A folding camera drone needs 600 covers a year that close the underside of its tail to IP53 and carry a sensor board. From a datum on the centre line, at the chassis's rear end and the level of the shell's lower edge (x across, y aft, z up), the shell is 45.8 mm wide at that edge with a 1 mm wall, leans in to 43.8 mm at z 13, runs straight to y 36.2 and ends in a half circle; the chassis end stands at z 10 to 13, the gap under the shell there must be closed, and a removable module ends at y -1.3. The board's underside lies at z 7.5, with 2.2 mm holes at (17, 6.2), (-11, 27.2) and (1, 32.7); two sensors with optics up to 7 mm across look down at (-7, 12.2) and (6, 17.2), reach z -0.7 and need bought windows, 10 across and 0.7 thick, while a bought 7 mm membrane lets a barometer breathe.

Floor, posts and front wall all point up, so the cover is moulded in PC-ABS with a straight pull and no slides, parted at the seam.

The floor's inside lies at z -2. A 0.7 mm window on it leaves 0.6 mm under the sensors. The floor is 1 mm thick, with 8 mm holes that clear the 7 mm optics and leave the glass a 1 mm ledge all round.

A lip rises 2 mm into the shell with just under 0.2 mm of play a side, which locates the cover and gives the adhesive a second face. The front wall rises to z 13, level with the chassis's top, and follows the inside of the shell, so that one bonded wall closes the gap.

Three posts, 4.2 mm across at the tip and 9.5 high, carry the board. Their cored holes are 8.5 deep for thread-forming screws. A 2 mm hole near the round end sits under the membrane.

The model, in FreeCAD:

```python
"""Tail cover, in the aircraft's coordinates: the brief's datum lies at (0, 109.8, 47), and the axes point the same ways."""

import math

import FreeCAD as App
import Part
from FreeCAD import Vector

DRAFT = 1
WALL = 1
ARCH_Z, ARCH_FULL = 42, (0.87, 0.79)  # foot of the arched section; its fullness across and upward
SPINE_HALF, SPINE_TOP, TAIL_Y = 23, 77, 146
RIM_Z = 60
TAIL_FRONT, TAIL_SEAM, TAIL_FLOOR = 110, 47, 44
VENT_AT = (0, 153)
VENT_HOLE = 2
TAIL_BOARD_Z = 54.5
TAIL_SCREWS = [(17, 116), (-11, 137), (1, 142.5)]
SENSORS = [(-7, 122), (6, 127)]


def tan(degrees):
    return math.tan(math.radians(degrees))


def bore(d, z0, z1, places):
    return [Part.makeCylinder(d / 2, z1 - z0, Vector(x, y, z0)) for x, y in places]


def boss(d, root, tip, places, draft=DRAFT / 2):
    """Drafted posts, or cored holes: d across at the tip, wider at the root."""
    length, way = abs(tip - root), Vector(0, 0, math.copysign(1, tip - root))
    return [Part.makeCone(d / 2 + length * tan(draft), d / 2, length, Vector(x, y, root), way) for x, y in places]


def rib(xs, ys, root, tip, draft=DRAFT / 2):
    """A drafted rib or notch, of these sizes at its tip."""
    grow = abs(tip - root) * tan(draft)
    ends = []
    for z, g in ((root, grow), (tip, 0)):
        x0, x1 = min(xs) - g, max(xs) + g
        y0, y1 = min(ys) - g, max(ys) + g
        ends.append(Part.makePolygon([Vector(x0, y0, z), Vector(x1, y0, z), Vector(x1, y1, z), Vector(x0, y1, z), Vector(x0, y0, z)]))
    return Part.makeLoft(ends, True, True)


def quarter(y, half, crown, full, side):
    rise = crown - ARCH_Z
    lean = abs(rise) * full[1] * tan(DRAFT)
    curve = Part.BezierCurve()
    curve.setPoles([
        Vector(side * half, y, ARCH_Z),
        Vector(side * (half - lean), y, ARCH_Z + full[1] * rise),
        Vector(side * half * full[0], y, crown),
        Vector(0, y, crown),
    ])
    return curve.toShape()


def arch(y, half, crown):
    """A section of the fuselage: an arch on a flat foot."""
    foot = Part.makeLine(Vector(-half, y, ARCH_Z), Vector(half, y, ARCH_Z))
    return Part.Face(Part.Wire([quarter(y, half, crown, ARCH_FULL, 1), quarter(y, half, crown, ARCH_FULL, -1), foot]))


def skin(depth, start, end):
    """The spine of the fuselage at that depth under the skin."""
    return arch(start, SPINE_HALF - depth, SPINE_TOP - depth).extrude(Vector(0, end - start, 0))


def tail_plan(r, front, z, centre=TAIL_Y):
    a, b = Vector(-r, centre, z), Vector(-r, front, z)
    c, d = Vector(r, front, z), Vector(r, centre, z)
    return Part.Wire([
        Part.makeLine(a, b),
        Part.makeLine(b, c),
        Part.makeLine(c, d),
        Part.Arc(d, Vector(0, centre + r, z), a).toShape(),
    ])


def tail_block(r, front, z, height):
    """The tail's plan extruded from z, drawn in by the draft."""
    shrink = abs(height) * tan(DRAFT)
    return Part.makeLoft([tail_plan(r, front, z), tail_plan(r - shrink, front + shrink, z + height)], True, True)


TAIL_LIP = SPINE_HALF - WALL - 0.3

floor, front = TAIL_FLOOR + WALL, TAIL_FRONT - 0.2 - 0.05

cover = tail_block(SPINE_HALF - 0.1, front, TAIL_SEAM, TAIL_FLOOR - TAIL_SEAM)
rim = [e for e in cover.Edges if abs(e.CenterOfMass.z - TAIL_FLOOR) < 0.001 and e.CenterOfMass.y > front + 1]
cover = cover.makeFillet(2, rim)
cover = cover.fuse(tail_block(TAIL_LIP, front, TAIL_SEAM, 2))
cover = cover.cut(tail_block(TAIL_LIP - 1, front + WALL + 0.2, TAIL_SEAM + 2, floor - TAIL_SEAM - 2))

# front wall, bonded to the chassis and to both sides of the shell
wall = rib((-SPINE_HALF, SPINE_HALF), (front + 0.15, front + WALL + 0.2), floor, RIM_Z)
wall = wall.common(skin(WALL + 0.15, front - 5, TAIL_Y))
cover = cover.fuse(wall).removeSplitter()

cover = cover.multiFuse(boss(4.2, floor, TAIL_BOARD_Z, TAIL_SCREWS)).removeSplitter()
holes = boss(1.6, TAIL_BOARD_Z, floor + 1, TAIL_SCREWS)
holes += bore(8, TAIL_FLOOR, floor, SENSORS)
holes += bore(VENT_HOLE, TAIL_FLOOR, floor, [VENT_AT])
for hole in holes:
    cover = cover.cut(hole)

result = cover
Part.show(result)
```
